Bent plastic covers leave a hole at each of an instrument's four rear corners. This part fills it so that the corner looks whole once painted. Sizes are in mm from the corner's three outer faces: side, top (or bottom) and rear.
- The cover is 4 thick with a 10 outside radius along its long edge, and ends 8 short of the rear face.
- The covers' rear returns curve in with an 8 outside radius and start 15 from the corner.
- A metal wall lies behind, 4 in from the rear face. Its nearest corner is 8.5 from the side face and 8 from the top face.
- It stays on for good and carries no load beyond handling.
- One shape should serve all four corners.
- 1600 a year.

The outside is a double curve: a 10 mm radius in one direction running into 8 mm radii in the others. That is awkward to mill and too small a job for a mould, so I print it in resin and paint it with the covers.

The cap is 14.8 mm square, which leaves 0.2 mm for cement against returns that start at 15 mm. It is 8 mm deep and fills the space between the cover's end and the rear face.

A pocket 4.5 mm deep clears the metal wall by 0.5 mm and leaves a 3.5 mm roof. It starts 7.5 mm from the outer faces, 0.5 mm short of the wall's nearest edge. The rim that remains is wider than the 4 mm cover edge, so the whole edge can take cement. The shape is symmetrical about its diagonal, so turning it in quarter turns fits every corner.

The model, in CadQuery:

```python
"""Corner cap. x = 0 and y = 0 are the outer faces at the side and top; z = 0 is the cover's end, and the rear face is at z = 8."""

import cadquery as cq

SKIN = 4
CORNER_R = 10
REAR_R = 8
CAP = 15

body = (
    cq.Workplane("XY", origin=(-1.5 * CAP, -1.5 * CAP, -1))
    .rect(3 * CAP, 3 * CAP)
    .extrude(REAR_R + 1)
    .edges("|Z")
    .fillet(CORNER_R)
    .faces(">Z")
    .edges()
    .fillet(REAR_R)
)

corner = cq.Workplane("XY").rect(2 * CAP - 0.4, 2 * CAP - 0.4).extrude(REAR_R)

pocket = (
    cq.Workplane("XY", origin=(-CAP, -CAP, 0))
    .rect(CAP, CAP)
    .extrude(REAR_R - SKIN + 0.5)
    .edges("|Z")
    .fillet(1)
)

result = body.intersect(corner).cut(pocket)
```
